- Seals a servo's lead where it leaves the case, and the whole joint between sleeve and bottom cover. It also takes a pull on the lead.
- Datum: that joint; x from the case's end face, outward.
- Lead: three wires of 1.4 mm, side by side, middle 1.2 mm below the joint.
- Bottom cover: notch 5.6 mm wide and 2.4 mm deep, from x 0 to −1.4. Behind it a pocket 0.8 mm long and 6.5 mm wide, down to 3.1 mm.
- Joint: between the cover's lip and the sleeve's edge a recess 0.72 mm deep and 1.1 mm wide runs right round; its middle line is 38.5 × 18.3 mm with cut corners. At the lead the lip is cut away, 6.8 mm wide.
- Grease inside; splashes and dust outside; 0 to 40 °C ambient, the case up to about 76 °C.
- 30,000 a year.

Two separate seals would meet at the lead and leave a leak path there, so grommet and gasket are one moulding. Nitrile rubber stands grease and the case's heat.

- The gasket is a round cord of 0.9 mm. The 0.72 mm recess squeezes it by a fifth, and its section (0.64 mm²) still fits the recess (0.79 mm²).
- The neck is 5.9 × 2.7 mm, 0.3 mm more than the notch each way, so closing the case presses it on the wires. Their passages are 1.5 mm, which lets the wires slide in first.
- An inner flange, 0.8 mm thick and 6.8 mm wide, bears behind the notch when the lead is pulled.
- Outside, a collar of 6.8 × 3.8 mm tapers to 5.6 × 3.1 mm at 5.1 mm from the case. It eases the bend of the wires.

CAD program (CadQuery, mm):

```python
"""Grommet. Along x from the case's end face, about the lead's middle. It is one moulding with the bottom cover's gasket, so no joint lies between them."""

import cadquery as cq

CASE_L = 40.2
CASE_W = 20
SLEEVE_Z = 6
SLIP = 0.05  # play of a locating fit
RECESS_W = 0.7  # the sleeve's edge is recessed so far outside rim_outline, and squeezes the cord by a fifth
GASKET_CORD, GLAND_H = 0.9, 0.72
GASKET_Z = SLEEVE_Z + GLAND_H / 2
EDGE_R = 0.25
COVER_WALL = 0.95
RIM_CORNER = 5.1
RIM_R = 2.5
LIP_T = 0.8
LIP_SET = 0.4
LIP_X = CASE_L / 2 - COVER_WALL - SLIP - LIP_SET
WIRE_D = 1.4
LEAD_Z = 4.8
GROMMET_W, GROMMET_H, GROMMET_WAIST, GROMMET_COLLAR, GROMMET_L, GROMMET_TIP_W, GROMMET_TIP_H = 6.8, 3.8, 0.3, 1.1, 5.1, 5.6, 3.1
LEAD_NOTCH_W, LEAD_NOTCH_H, GROMMET_SQUEEZE = 5.6, 2 * (SLEEVE_Z - LEAD_Z), 0.15  # notch and sleeve squeeze the grommet's neck on the lead


def rim_outline(grow=0):
    """The line from which the joint's recess and lip are set out; it passes inside the case screws."""
    outline = (
        cq.Sketch()
        .rect(CASE_L - 2 * (COVER_WALL + SLIP), CASE_W - 2 * (COVER_WALL + SLIP))
        .vertices()
        .chamfer(RIM_CORNER)
        .reset()
        .vertices()
        .fillet(RIM_R)
        .reset()
        .wires()
        .val()
    )
    return outline.offset2D(grow)[0] if grow else outline


def wire_passage():
    """Follows the ribbon's three wires, in the plane across them."""
    return (
        cq.Sketch()
        .circle(WIRE_D / 2 + SLIP)
        .push([(-WIRE_D, 0), (WIRE_D, 0)])
        .circle(WIRE_D / 2 + SLIP)
        .reset()
        .clean()
    )


def laid_ring(path, cord):
    """A round cord as it lies in its gland."""
    start = cq.Plane(origin=path.positionAt(0), xDir=(0, 0, 1), normal=path.tangentAt(0))
    return cq.Workplane(start).circle(cord / 2).sweep(path)


neck_l, neck_h = CASE_L / 2 - LIP_X, LEAD_NOTCH_H + 2 * GROMMET_SQUEEZE


def across(width, height):
    return cq.Sketch().rect(width, height).vertices().fillet(2 * EDGE_R).reset()


collar = (
    cq.Workplane("YZ", origin=(GROMMET_WAIST, 0, 0))
    .placeSketch(across(GROMMET_W, GROMMET_H))
    .extrude(GROMMET_COLLAR - GROMMET_WAIST)
)
tip = (
    cq.Workplane("YZ", origin=(GROMMET_COLLAR, 0, 0))
    .placeSketch(
        across(GROMMET_W - EDGE_R, GROMMET_H - EDGE_R),
        across(GROMMET_TIP_W, GROMMET_TIP_H).moved(cq.Location(cq.Vector(0, 0, GROMMET_L - GROMMET_COLLAR))),
    )
    .loft(ruled=True)
)
neck = cq.Workplane("XY", origin=((GROMMET_WAIST - neck_l) / 2, 0, 0)).box(
    neck_l + GROMMET_WAIST, LEAD_NOTCH_W + 2 * GROMMET_SQUEEZE, neck_h
)
# The inner flange takes a pull on the lead; the gasket has the shape of its recess
flange = cq.Workplane("XY", origin=(-neck_l - LIP_T / 2, 0, -GROMMET_H / 2)).box(
    LIP_T, GROMMET_W, (GROMMET_H + neck_h) / 2, centered=(True, True, False)
)
gasket = laid_ring(rim_outline((RECESS_W - LIP_SET) / 2), GASKET_CORD).translate(
    (-CASE_L / 2, 0, GASKET_Z - LEAD_Z)
)
passage = cq.Workplane("YZ").placeSketch(wire_passage()).extrude(GROMMET_L, both=True)

result = collar.union(tip).union(neck).union(flange).union(gasket).cut(passage)
```
